Inside a drone's left wing, a boom with two lift motors must be tied to the wing's two spar tubes. Datum: the wing's middle plane, on the boom's line, at the boom's middle; forward is positive.

1. Spars: 28 mm tube at +96 mm and 16 mm tube at +11 mm, in the middle plane, both swept 30.4°.
2. Skins' inner faces: 23 mm above and 20 mm below the plane at the front spar; 16 and 18 mm at -65 mm.
3. Two metal bushes at +56 and -65 mm, entering from below. Each has a 30 mm foot, 6 mm high, and a 12 mm shank to 17 mm. The feet start 19 and 16 mm below the plane. An 18 mm washer sits on each.
4. A connector, 42 x 12 mm, opens downward at -26.5 mm, its top 6 mm above the plane. Its two 11 mm leads come from inboard at -16 and -37 mm, 2 mm below the plane.
5. Loads: 78 N m in pitch, 52 N m in roll.
6. Quantity: 100 a year.

Everything this piece touches is oblique or curved: swept tubes, two skins, two bushes at different heights. Sintered PA12 makes it in one piece without tooling.

It is a beam 26 mm wide that fills the wing's height, so it is bonded to both skins as well as to both spars. Forward of the connector it is cut to an I, with a 4 mm web and 2.4 mm flanges. It stays solid round the tubes, the front bush and the connector.

The bushes take the bolts' clamping force, so the nylon sees only the flight and landing loads. In pitch that is 78 N m / 121 mm = 645 N a bush, under 5 MPa below its washer. Roll is worse: 26 N m on each bonded foot gives 26,000 / 2,580 = 10 MPa at its edge, which PA12 carries, but glue on it may not. Without the glue, half the foot pushes up and the opposite half of the washer down, 12 mm apart: 26,000 / 12 = 2,170 N on 68 mm², or 32 MPa. Sintered PA12 takes about 45 MPa, so it still holds. The beam widens to 35 mm round each foot to keep a wall there.

Bores are 0.3 mm over the tubes for adhesive. A recess on the inboard side lets the leads in.

The model, in build123d:

```python
"""Left hardpoint. x runs forward, y to the left, z up; the brief's datum lies at x = 0, y = 500, z = 472."""

import math
from bisect import bisect
from functools import cache
from build123d import *

BOOM_Y = 500
BOOM_Z = 410
THRUST_Z = 384
WING_Z = 472
GLUE = 0.1
BUTT = 0.18
SLIP = 0.3
NOSE_X = 557
TAIL_X = -828
BODY = [(-900, 38, 346, 422, 2), (TAIL_X, 53, 331, 437, 2), (-700, 80, 303, 465, 2), (-550, 106, 270, 496, 2.1), (-400, 129, 244, 519, 2.4),
        (-250, 147, 226, 533, 2.75), (-100, 162, 213, 542, 2.9), (50, 170, 202, 547, 2.95), (200, 171, 197, 548, 2.95), (330, 166, 198, 548.5, 2.9),
        (450, 155, 207, 545.5, 2.7), (NOSE_X, 139, 224, 532, 2.3), (630, 124, 242, 514, 2.2)]
PARTING = [(-760, THRUST_Z), (-130, WING_Z), (340, WING_Z), (690, THRUST_Z)]  # the shells meet at the widest line
BLEND = 135  # reach of the wing root's blend
LEAD_X, LEAD_SWEEP = 489, 30.4  # edges at the centreline
TRAIL_X, TRAIL_SWEEP = 40, 25.7
FOIL, REFLEX, REFLEX_AT = 0.1425, 0.4, 0.45  # 11% section; its mean line is arched ahead of this share of the chord and turned up behind it, which trims the wing
SEAM_Y = 660
TIP_Y = 1036  # the winglet is bonded on here
SPARS = [(100, 28, 1.5, 25, 495), (185, 16, 1, 14, 535)]
SADDLE_BOLTS, SADDLE_SEAT_Z, SADDLE_SEAT_D, SADDLE_CABLES = (56, -65), (453, 456), (22, 30), (-16, -37)  # the bushes' places, the heights of their feet, the feet's diameter (the second figure), and the leads' places
SADDLE_SEATS = list(zip(SADDLE_BOLTS, SADDLE_SEAT_Z))
BUSH_D = 12
BUSH_FOOT = 6
BUSH_L = 17
WASHER = (6.4, 18, 1.6)


def tan(degrees):
    return math.tan(math.radians(degrees))


def cos(degrees):
    return math.cos(math.radians(degrees))


def sin(degrees):
    return math.sin(math.radians(degrees))


def block(x0, x1, y0, y1, z0, z1, at=Plane.XY):
    return at * Solid.make_box(x1 - x0, y1 - y0, z1 - z0, Plane((x0, y0, z0)))


def rod(a, b, d, at=Plane.XY):
    return at * Solid.make_cylinder(d / 2, (Vector(b) - Vector(a)).length, Plane(a, z_dir=Vector(b) - Vector(a)))


def span(side=1):
    """At the seam's front end: x square to the leading edge, y along it."""
    return Plane((LEAD_X - SEAM_Y * tan(LEAD_SWEEP), side * SEAM_Y, WING_Z), x_dir=(cos(LEAD_SWEEP), side * sin(LEAD_SWEEP), 0), z_dir=(0, 0, 1))


def through(rows, x):
    """The row at x, on smooth curves through the rows."""
    k = min(max(bisect(rows, (x,)) - 1, 0), len(rows) - 2)
    o, a, b, c = rows[max(k - 1, 0)], rows[k], rows[k + 1], rows[min(k + 2, len(rows) - 1)]
    h = b[0] - a[0]
    t = min(max((x - a[0]) / h, 0), 1)
    return [(1 + 2 * t) * (1 - t) ** 2 * q + t * t * (3 - 2 * t) * r + t * (1 - t) * h * ((1 - t) * (r - p) / (b[0] - o[0]) - t * (s - q) / (c[0] - a[0]))
            for p, q, r, s in zip(o[1:], a[1:], b[1:], c[1:])]


def parting(x, y=0):
    """Height of the seam between upper and lower skins."""
    (x0, z0), (x1, z1) = PARTING[:2] if x < 0 else PARTING[2:]
    t = min(max((x - x0) / (x1 - x0), 0), 1)
    return WING_Z if abs(y) > 300 else z0 + (z1 - z0) * t ** 3 * (10 - 15 * t + 6 * t * t)


def chord_ends(y):
    """Leading and trailing edge, with their root fillets."""
    y = abs(y) if abs(y) > 160 else 80 + y * y / 320
    root = (max(400 - y, 0) / 230) ** 3
    return LEAD_X - y * tan(LEAD_SWEEP) + 50 * root, TRAIL_X - y * tan(TRAIL_SWEEP) - 92 * root


def foil_squared(s):
    """The aerofoil of wings, legs and blades: the square of its height at the share s of its chord."""
    return s * (1 - s) * (1.1 - min(max(s, 0), 1)) / 1.1 / (1 + max(-s, s - 1, 0))


def camber(s, side):
    """How much fuller the wing's upper (1) or lower (-1) face is than the aerofoil."""
    return 1 + side * REFLEX * (REFLEX_AT - min(max(s, 0), 1))


def outside(x, y, z):
    """About how far a point lies outside the moulds, which shape the skins' inner face: body and wing, blended."""
    half, keel, crown, full = through(BODY, x)
    mid = parting(x, y)
    rise, n, high = (z - mid, 2, crown - mid) if z > mid else (mid - z, full, mid - keel)
    past = max(x - NOSE_X - 15, TAIL_X - 15 - x, 0) / 110
    body = (((abs(y) / half) ** n + (rise / high) ** n) ** (1 / n) + past ** 3 - 1) * half
    lead, trail = chord_ends(y)
    s = (lead - x) / (lead - trail)
    thick = (FOIL * (lead - trail)) ** 2 * foil_squared(s)
    rise /= camber(s, 1 if z > mid else -1)
    wing = math.sqrt(max(rise ** 2 - thick + max(x - lead, trail - x, 0) ** 2 + 45 ** 2, 0)) - 45
    reach = BLEND / (1 + ((x - 150) / 360) ** 4)
    return min(body, wing) - max(reach - abs(body - wing), 0) ** 3 / (6 * reach * reach)


def reach_skin(path):
    """Where path(t), which starts inside and ends outside for t from 0 to 1, meets the moulds' surface."""
    low, high = 0, 1
    for _ in range(30):
        t = (low + high) / 2
        low, high = (t, high) if outside(*path(t)) < 0 else (low, t)
    return Vector(path(low))


def skin_z(x, y, side):
    """Height of the skin's inner face, above (1) or below (-1) the seam."""
    return reach_skin(lambda t: (x, y, parting(x, y) + side * 300 * t)).Z


def skin_normal(p, level=False):
    return Vector([outside(*(p + d)) - outside(*(p - d)) for d in (Vector(0.02, 0, 0), Vector(0, 0.02, 0), Vector(0, 0, 0 if level else 0.02))]).normalized()


@cache
def skin_row(y, side, count=28):
    """Points and normals of the section at y, from its front to its rear."""
    start = sum(chord_ends(max(y, 200))) / 2
    front, rear = (reach_skin(lambda t: (start + way * t, y, parting(start + way * t, y) + side * BUTT / 2)) for way in (1200, -1200))
    row = []
    for k in range(count + 1):
        x = (front.X + rear.X) / 2 + (front.X - rear.X) / 2 * cos(180 * k / count)
        p = front if k == 0 else rear if k == count else Vector(x, y, skin_z(x, y, side))
        n = skin_normal(p, k in (0, count))
        row.append((p, n if y < 300 else Vector(n.X, 0, n.Z) / (1 - n.Y ** 2)))
    return row


def curve(points):
    return Edge.make_spline([tuple(p) for p in points], parameters=list(range(len(points))))


def closed(a, b):
    """Two curves that run the same way, joined at both ends."""
    return Wire([a, Edge.make_line(a @ 1, b @ 1), b.reversed(), Edge.make_line(b @ 0, a @ 0)])


def skin_edge(y, side, offset):
    points = [p + n * offset for p, n in skin_row(abs(y), side)]
    return curve([(p.X, math.copysign(p.Y, y), p.Z) for p in points])


OUTER = (440, TIP_Y + 20)


@cache
def wing_room(offset=-GLUE):
    """The inside of the straight wing, less the bond line; or out to another offset."""
    return Solid.make_loft([closed(skin_edge(y, 1, offset), skin_edge(y, -1, offset)) for y in OUTER])


@cache
def wing_core(wall):
    """The inside of the straight wing, less a wall above and below; it stops short of both edges."""
    return Solid.make_loft([closed(*[curve([p - (0, 0, side * wall) for p, _ in skin_row(y, side)[2:-4]]) for side in (1, -1)]) for y in OUTER])


def spar_x(k):
    """A spar's place behind the leading edge, square to it."""
    return -SPARS[k][0] * cos(LEAD_SWEEP)


def spar_bore(k, d):
    return rod((spar_x(k), -520, 0), (spar_x(k), 600, 0), d, span())


BOOM_PLUG_X, BOOM_PLUG_SIZE, BOOM_PLUG_Z = sum(SADDLE_CABLES) / 2, (42, 12), (BOOM_Z + 12, 446, 478)  # the connector's middle, size and heights; the last height is its top


@cache
def make_left_hardpoint():
    """An I-beam over the boom, bonded to both spars and both skins; it is widened round each bush's foot, and holds the connector."""
    (length, width), top, half, seat = BOOM_PLUG_SIZE, BOOM_PLUG_Z[2] + 0.2, 13, SADDLE_SEAT_D[1]
    bosses = [rod((x, BOOM_Y, 430), (x, BOOM_Y, z + BUSH_FOOT + 4), seat + 5) for x, z in SADDLE_SEATS]
    solid = [*[spar_bore(k, SPARS[k][1] + 6) for k in (0, 1)], rod((SADDLE_BOLTS[0], BOOM_Y, 430), (SADDLE_BOLTS[0], BOOM_Y, 520), 24), bosses[0]]
    with BuildPart() as hardpoint:
        add(wing_room() & block(SADDLE_BOLTS[1] - 12, 124, BOOM_Y - half, BOOM_Y + half, 400, 560).fuse(*bosses))
        add([(wing_core(2.5) & block(-2, 130, y, y + half, 400, 560)).cut(*solid) for y in (BOOM_Y + 2, BOOM_Y - 2 - half)], mode=Mode.SUBTRACT)
        add([spar_bore(k, SPARS[k][1] + SLIP) for k in (0, 1)], mode=Mode.SUBTRACT)
        for x, z in SADDLE_SEATS:
            steps = ((430, z + BUSH_FOOT + GLUE, seat + 2 * SLIP), (430, 520, BUSH_D + SLIP), (z + BUSH_L - GLUE, 520, WASHER[1] + 0.4))
            add([rod((x, BOOM_Y, z0), (x, BOOM_Y, z1), d) for z0, z1, d in steps], mode=Mode.SUBTRACT)
        with BuildSketch(Plane.XY.offset(430)):
            with Locations((BOOM_PLUG_X, BOOM_Y)):
                RectangleRounded(length + 0.3, width + 0.3, 3)
        extrude(amount=top - 430, mode=Mode.SUBTRACT)
        add(block(BOOM_PLUG_X - 18, BOOM_PLUG_X + 18, BOOM_Y - half - 1, BOOM_Y, top - 20, top), mode=Mode.SUBTRACT)  # the harnesses' way in
    return hardpoint.part


result = make_left_hardpoint()
```
